Lifted off for belt service, this cover closes the top of a robot's cast elbow housing against dust and oil mist. All sizes are from the elbow axis and the housing's middle plane: the housing's rim is level at 75 mm up and runs from a step 128 mm ahead to about 55 mm behind, some 95 mm wide at the step, 110 mm in the middle and narrower at the rear; its six tapped M4 holes lie 120 mm ahead and 44 mm to each side, 40 mm ahead and 48 mm to each side, and 40 mm behind and 24 mm to each side; a motor mount inside reaches 92 mm up; a stop lug, 24 mm long and 18 mm high, stands on the rim 89 mm ahead, from 43 to 55 mm on the far side, and must stay free to strike its pad. The whole swings between cheeks 62 mm to each side, up and back through 190 degrees, until its top faces down into the upper arm's fork, where a ridge reaches to 114 mm below the elbow axis. Users fix light accessories on top with two M6 screws, 66 and 6 mm ahead; we build 300 a year.

Threads for accessories and a skin that runs on from the housing's suit a sand casting in A356, with 4 mm walls.

The top rises to about 103 mm at its highest, and its inside clears the motor mount. The sides keep to 55 mm, 7 mm inside the cheeks. The front wall stops 0.5 mm short of the housing's step, so the milled joint face alone decides how the cover sits. Liquid sealant goes on that face and into the gap at each fitting, since bare metal would let oil mist through.

Six M4 screws go in from above, two at the front, two in the middle and two at the rear. They bear on 4 mm of metal at the foot of bosses that are webbed to the outer wall, so no thin sliver of sand stands between.

On the far side a notch with its own wall leads round the lug, 1.2 mm clear of it, so the room stays closed.

Two bosses, 15 mm across, rise to 111 mm for the accessories. Their threads are 7 mm deep, little more than one diameter, so they suit light loads only. With the elbow folded right back the bosses come within 4 mm of the ridge in the upper arm's fork, so an accessory strikes it unless the elbow's travel is first limited in the controller: to 140 degrees for one that is 30 mm high and ends at the rear boss. The manual must say so.

The part in CadQuery (millimetres):

```python
"""Elbow cover."""

import math
import cadquery as cq

DRAFT, STOCK, SEAM = 1.5, 2, 0.5  # casting draft, machining stock, gap at a cover's end
COVER_WALL = 4
PITCH = {2.5: 0.45, 3: 0.5, 4: 0.7, 5: 0.8, 6: 1, 8: 1.25, 12: 1, 16: 1.5}
CLEARANCE = {3: 3.4, 4: 4.5, 5: 5.5, 6: 6.6}
COUNTERBORE = {3: 6.5, 4: 8, 5: 10, 6: 11}
ELBOW_ROWS = (
    (-165, -20, 90, 55, 55, 54, 54, 28, 28), (-140, -21, 95, 56, 56, 50, 46, 24, 22), (-110, -22, 100, 57, 57, 44, 36, 18, 14),
    (-86, -25, 102, 57, 57, 36, 33, 14, 8), (-66, -33, 103, 57, 57, 26, 32, 12, 5), (-45, -42, 103, 57, 57, 18, 32, 11, 4),
    (-15, -48, 103, 57, 57, 14, 32, 11, 4), (8, -48, 102, 57, 57, 14, 32, 11, 4), (30, -42, 95, 57, 57, 14, 30, 11, 4),
    (50, -30, 82, 56, 56, 16, 28, 11, 4), (65, -14, 63, 51, 51, 18, 25, 11, 4), (73, 2, 44, 39, 39, 15, 17, 11, 4), (75, 13, 31, 25, 25, 7, 7, 11, 4))
ELBOW_SPLIT = 75
ELBOW_COVER_START = -128
ELBOW_COVER_SCREWS = [(x, s * y) for x, y in ((-120, 44), (-40, 48), (40, 24)) for s in (-1, 1)]
ELBOW_BOSSES, ELBOW_BOSS_D, ELBOW_BOSS_TOP = (-66, -6), 15, 111
ELBOW_LUG = cq.Vector(-89, 43, 93)
ELBOW_LUG_LONG = 24


def sin(angle):
    return math.sin(math.radians(angle))


def cos(angle):
    return math.cos(math.radians(angle))


def arc(p, a, q, b):
    """An arc from p to q that leaves at the heading a and arrives at the heading b."""
    pull = math.dist(p, q) / 3 / math.cos(math.radians(b - a) / 4) ** 2
    return [p, (p[0] + pull * cos(a), p[1] + pull * sin(a)), (q[0] - pull * cos(b), q[1] - pull * sin(b)), q]


def corner(high, wide, r, crown, belly):
    """Where a corner of radius r meets the crowned end and the bellied side of a section, from the section's middle."""
    a, b, c, d = sin(crown) - sin(DRAFT), 1 - cos(belly), cos(DRAFT) - cos(crown), sin(belly)
    u, v = wide - r * (cos(belly) - sin(crown)), high - r * (cos(crown) - sin(belly))
    end, side = (u * d - b * v) / (a * d - b * c), (a * v - c * u) / (a * d - b * c)
    return (end * a, high - end * c), (wide - side * b, side * d)


def section(row):
    """The closed outline of one row. Its halves lean in from y = 0, where the moulds part."""
    at, low, high, near, far, r_low, r_high, crown, belly = row
    mid, half, edges = (low + high) / 2, (high - low) / 2, []
    for way, wide in ((-1, near), (1, far)):
        (p, q), (t, s) = (corner(half, wide, r, crown, belly) for r in (r_high, r_low))
        knots = [((0, half), -DRAFT), (p, -crown), (q, belly - 90), ((s[0], -s[1]), -90 - belly), ((t[0], -t[1]), crown - 180), ((0, -half), DRAFT - 180)]
        for start, end in zip(knots, knots[1:]):
            edges.append(cq.Edge.makeBezier([cq.Vector(at, way * y, mid + h) for y, h in arc(*start, *end)]))
    return cq.Wire.assembleEdges(edges)


def faired(rows, wall=0):
    """Rows at even steps on a fair curve through the given ones; with a wall, the rows of the room inside."""
    steps = [math.hypot(b[0] - a[0], max(abs(v - u) for u, v in zip(a[1:5], b[1:5]))) for a, b in zip(rows, rows[1:])]
    rates = [[(v - u) / h for u, v in zip(a, b)] for a, b, h in zip(rows, rows[1:], steps)]
    slopes = [rates[0], *([2 * p * q / (p + q) if p * q > 0 else 0 for p, q in zip(a, b)] for a, b in zip(rates, rates[1:])), rates[-1]]
    out, count = [], min(max(round(sum(steps) / 11), 12), 30)
    for i in range(count):
        s, k = i * sum(steps) / (count - 1), 0
        while k < len(steps) - 1 and s > steps[k]:
            s, k = s - steps[k], k + 1
        t, h = s / steps[k], steps[k]
        out.append([(1 + 2 * t) * (1 - t) ** 2 * a + t * (1 - t) ** 2 * h * p + t * t * (3 - 2 * t) * b + t * t * (t - 1) * h * q for a, b, p, q in zip(rows[k], rows[k + 1], slopes[k], slopes[k + 1])])
    out = [out[0], *([(u + 6 * v + w) / 8 for u, v, w in zip(*three)] for three in zip(out, out[1:], out[2:])), out[-1]]
    inner = []
    for k, row in enumerate(out):
        a, b = out[max(k - 1, 0)], out[min(k + 1, count - 1)]
        thick = [wall * (min(math.hypot(1, (b[i] - a[i]) / (b[0] - a[0])), 2.5) if 0 < k < count - 1 else 1) for i in range(1, 5)]
        low, high, near, far = row[1] + thick[0], row[2] - thick[1], row[3] - thick[2], row[4] - thick[3]
        inner.append((row[0], low, high, near, far, *(min(max(r - max(thick), min(r, 3)), near, far, (high - low) / 2) for r in row[5:7]), *row[7:]))
    return inner


def elbow_skin(wall=0):
    """A smooth solid through the elbow's rows."""
    rows = faired(ELBOW_ROWS if not wall else ELBOW_ROWS[:-2], wall)
    return cq.Workplane(obj=cq.Solid.makeLoft([section(row) for row in rows]))


def screw_boss(x, y, d):
    """A cover's boss, webbed to the wall that lies away from the cover's spine."""
    out = (max(x, 0), y, 0)
    foot = cq.Workplane(cq.Plane((x, y, ELBOW_SPLIT - 5), out, (0, 0, 1)))
    return foot.center(10, 0).slot2D(20 + d, d).extrude(40, taper=-2)


ELBOW_COVER_GRIP = 4


def lug_notch(wall):
    """The room for the housing's lug, with a wall round it if given."""
    gap = 1.2 + wall
    outline = cq.Sketch().rect(ELBOW_LUG_LONG + 2 * gap, 30 + 2 * gap).vertices().fillet(3 + gap)
    return (
        cq.Workplane("XY", origin=(ELBOW_LUG.x, ELBOW_LUG.y + 15, ELBOW_SPLIT - 5))
        .placeSketch(outline)
        .extrude(40, taper=-DRAFT)
    )


def elbow_cover_room():
    start = ELBOW_COVER_START + SEAM
    keep = (
        cq.Workplane("XZ")
        .polyline([(start + 4.2, ELBOW_SPLIT - 4), (start + 5.4, 120), (100, 120), (100, ELBOW_SPLIT - 4)])
        .close()
        .extrude(80, both=True)
    )
    room = elbow_skin(COVER_WALL).intersect(keep)
    for x, y in ELBOW_COVER_SCREWS:
        room = room.cut(screw_boss(x, y, 11))
    return room.cut(lug_notch(COVER_WALL + 0.5))


def elbow_cover_outside():
    start = ELBOW_COVER_START + SEAM
    keep = (
        cq.Workplane("XZ")
        .polyline([(start, ELBOW_SPLIT - STOCK), (start + 1, 120), (100, 120), (100, ELBOW_SPLIT - STOCK)])
        .close()
        .extrude(80, both=True)
    )
    bosses = (
        cq.Workplane("XY", origin=(0, 0, ELBOW_BOSS_TOP - 11))
        .pushPoints([(x, 0) for x in ELBOW_BOSSES])
        .circle((ELBOW_BOSS_D + 1) / 2)
        .extrude(11 + STOCK, taper=3)
    )
    return elbow_skin().intersect(keep).union(bosses).cut(lug_notch(0))


outside = elbow_cover_outside()
room = elbow_cover_room()
part = outside.cut(room)

# joint face
part = part.cut(cq.Workplane("XY", origin=(-30, 0, ELBOW_SPLIT)).rect(240, 150).extrude(-(STOCK + 1)))

# screws
screws = (
    cq.Workplane("XY", origin=(0, 0, ELBOW_SPLIT))
    .pushPoints(ELBOW_COVER_SCREWS)
    .circle(CLEARANCE[4] / 2)
    .extrude(ELBOW_COVER_GRIP)
)
heads = (
    cq.Workplane("XY", origin=(0, 0, ELBOW_SPLIT + ELBOW_COVER_GRIP))
    .pushPoints(ELBOW_COVER_SCREWS)
    .circle(COUNTERBORE[4] / 2)
    .extrude(22)
)
part = part.cut(screws).cut(heads)

# boss faces
part = part.cut(cq.Workplane("XY", origin=(-36, 0, ELBOW_BOSS_TOP)).rect(100, 30).extrude(STOCK + 1))

# accessory holes: a blind tapped hole is drilled a little deeper
d, depth = 6, 7
drill_r, drill_depth = (d - PITCH[d]) / 2, depth + 2 * PITCH[d]
tapped = (
    cq.Workplane("XZ")
    .polyline([
        (0, 0), (d / 2, 0), (d / 2, -depth), (drill_r, -depth), (drill_r, -drill_depth),
        (0, -drill_depth - drill_r * math.tan(math.radians(20)))])
    .close()
    .revolve(360, (0, 0, 0), (0, 1, 0))
)
for x in ELBOW_BOSSES:
    part = part.cut(tapped.translate((x, 0, ELBOW_BOSS_TOP)))

result = part
```
